Partway along an aircraft's wing the thick spar stops and a thinner one carries on. I need the rib that joins them near the end of the thick one.

Datum: the aileron's hinge line, x forward, heights from the chord. The 50 mm spar passes at x 295, the 30 mm spar at x 237, both 8 mm up. They cross the rib 2.7° off square. A web across the wing ends at x 19; the rib butts against it. Inner faces of the skins, above and below the chord: x 19, 20 and 11; x 114, 36 and 18; x 261, 48 and 23; x 335, 42 and 20.

A foam core fills the wing's nose. The rib slides into it from behind, and the nose must stay whole. Two 4 mm leads pass at x 170, 8 mm up. One M2 screw at x 160 holds the upper skin, in a block 10 mm wide and 8 mm deep.

In a 3 g gust about 1,000 N passes from spar to spar. 120 a year.

The rib has to hand 1,000 N from one tube to another whose centre is 58 mm away. Between the two holes it is about 71 mm deep, so in 6 mm birch plywood the shear is 1,000 / (71 x 6) = 2.3 MPa. Bearing on the thinner spar is 1,000 / (30 x 6) = 5.6 MPa. Both are easy loads for the sheet, and 6 mm also gives the glue a wider band round each tube.

It is laser-cut. The holes are opened about 0.6 mm over the tubes: 0.25 mm for glue, and the rest because the spars cross at a slant.

The front edge stops about 15 mm past the thick spar's hole. That keeps a ring of wood round the hole and leaves the foam nose unbroken. The rear edge butts on the web. Behind the spars a slot of 100 x 30 mm passes the leads and saves weight. About 10 mm of wood stays between it and the notch for the screw block.

The model, in OpenSCAD:

```openscad
// Splice rib.

$fn = 96;

BOND = 0.15;  // glue line
GLUED_BORE = 0.25;  // added to a tube's diameter for the hole it is bonded in
THICK_PLY = 6;
THIN_PLY = 3;
WING_WALL = 0.7;
RIB_NOSE = 16;
EDGE_R = 3;  // round of the trailing edge
ROOT_Y = 420;
TIP_Y = 2000;
WING_LEAD = [296, 170];  // x at ROOT_Y and TIP_Y
WING_TRAIL = [-296, -222];
WING_UP = 0.095;  // heights over and under the chord, as parts of it
WING_LOW = 0.045;
SPAR_X = 120;
TIP_SPAR_X = 62;
SPAR_Z = 8;
LOOM_X = -5;
SPAR_D = 50;
TIP_SPAR_D = 30;
SPLICE_Y = 1200;
SKIN_SCREW = 160;  // ahead of the hinge line
SCREW_BLOCK = [10, 4, 8];  // takes the screw, bonded in a notch of the rib
FLAP_CHORD = 85;
HINGE_NOSE = 13.4;  // radius of the aileron's nose
CABLE_SLOT = [100, 30];

thick = THICK_PLY;
wall = WING_WALL + BOND;  // how far the rib's edge lies under the skin
web_face = HINGE_NOSE + 2.5;
passes = [[SPAR_X, SPAR_Z, SPAR_D], [TIP_SPAR_X, SPAR_Z, TIP_SPAR_D]];

function between(ends, t) = ends[0] + (ends[1] - ends[0]) * t;
function lead(y) = between(WING_LEAD, (y - ROOT_Y) / (TIP_Y - ROOT_Y));
function trail(y) = between(WING_TRAIL, (y - ROOT_Y) / (TIP_Y - ROOT_Y));

// The rib stands square to the hinge: x forward from the hinge, y up from the chord.
sweep = atan((WING_TRAIL[1] - WING_TRAIL[0]) / (TIP_Y - ROOT_Y));
slant = -tan(sweep);
hinge_x = trail(SPLICE_Y) + FLAP_CHORD / cos(sweep);
function on_rib(x) = (x - hinge_x) / cos(sweep);

// From the hinge to the front of the rib; the core's nose runs on past it.
rib_reach = max([for (p = passes) p[0] + p[2] / 2]) + RIB_NOSE - hinge_x;

function naca(t) = 2.969 * sqrt(t) - 1.26 * t - 3.516 * pow(t, 2) + 2.843 * pow(t, 3) - 1.015 * pow(t, 4);
function height(side) = side > 0 ? WING_UP : WING_LOW;
function wedge(side) = atan(1.85 * height(side));
function chord(y, side) = lead(y) - trail(y) - EDGE_R * (1 - sin(wedge(side)));

// The upper (1) or lower (-1) skin: u 0 to 1 from the nose to the straight tail wedge's end.
function skin(y, u, side) =
    let (
        t = u * u,
        full = t < 0.714 ? naca(1.05 * t) : naca(0.7497) * (1 - t) / 0.286,
        z = height(side) * chord(y, side) * full
            + EDGE_R * cos(wedge(side)) * (1 - pow(1 - min(t / 0.714, 1), 2))
    )
    [lead(y) - chord(y, side) * t, y, side * z];

// The point of the same section that lies one wall under the skin.
function inset(y, u, side) =
    let (
        here = skin(y, u, side),
        along = skin(y + 0.2, u, side) - skin(y - 0.2, u, side),
        tangent = skin(y, u + 1e-4, side) - here,
        normal = cross(along, tangent),
        step = -side * wall * normal / norm(normal)
    )
    here + step - along * (step.y / along.y);

function rib_edge(side) = [
    for (k = [0:18])
        let (
            u = 0.985 * k / 18,
            station = SPLICE_Y + thick / 2 + slant * (skin(SPLICE_Y, u, side).x - hinge_x),
            p = inset(station, u, side)
        )
        [on_rib(p.x), k == 0 ? 0 : p.z]
];

// A smooth cubic curve through a list of points.
function end_slope(a, b, c, d) = (-11 * a + 18 * b - 9 * c + 2 * d) / 6;

function relax(p, m, rounds) =
    let (n = len(p) - 1)
    rounds == 0 ? m : relax(p, [
        for (i = [0:n])
            i == 0 || i == n ? m[i] : (3 * (p[i + 1] - p[i - 1]) - m[i - 1] - m[i + 1]) / 4
    ], rounds - 1);

function spline(p, count = 12) =
    let (
        n = len(p) - 1,
        start = [
            for (i = [0:n])
                i == 0 ? end_slope(p[0], p[1], p[2], p[3])
                : i == n ? -end_slope(p[n], p[n - 1], p[n - 2], p[n - 3])
                : (p[i + 1] - p[i - 1]) / 2
        ],
        m = relax(p, start, 40)
    )
    [
        for (i = [0:n - 1], j = [0:count - 1])
            let (k = j / count, r = 1 - k)
            r * r * (1 + 2 * k) * p[i] + k * k * (3 - 2 * k) * p[i + 1]
                + k * r * r * m[i] - k * k * r * m[i + 1],
        p[n]
    ];

// Where a skin screw stands on the skin, seen from the rib.
function top(x) =
    let (
        px = hinge_x + x * cos(sweep),
        py = SPLICE_Y - x * sin(sweep),
        u = sqrt((lead(py) - px) / chord(py, 1))
    )
    [x, skin(py, u, 1).z];

module outline() {
    upper = spline(rib_edge(1));
    lower = spline(rib_edge(-1));
    polygon(concat(upper, [for (i = [len(lower) - 1:-1:1]) lower[i]]));
}

module slot(length, height) {
    hull()
        for (side = [-1, 1])
            translate([side * (length - height) / 2, 0])
                circle(d = height);
}

module screw_notch(x) {
    run = top(x + 1) - top(x - 1);
    translate(top(x))
        rotate(atan2(run.y, run.x))
            square([SCREW_BLOCK[0] + BOND, 2 * (wall + SCREW_BLOCK[2] + BOND / 2)], center = true);
}

linear_extrude(thick, center = true)
    difference() {
        intersection() {
            outline();
            // ends on the hinge web
            back = web_face + THIN_PLY + BOND;
            translate([back, -100])
                square([rib_reach - back, 200]);
        }
        for (p = passes)
            translate([on_rib(p[0]), p[1]])
                circle(d = p[2] / cos(sweep) + thick * abs(slant) + GLUED_BORE);
        // the way for the cables
        translate([on_rib(LOOM_X - 20), SPAR_Z])
            slot(CABLE_SLOT[0], CABLE_SLOT[1]);
        screw_notch(SKIN_SCREW);
    }
```
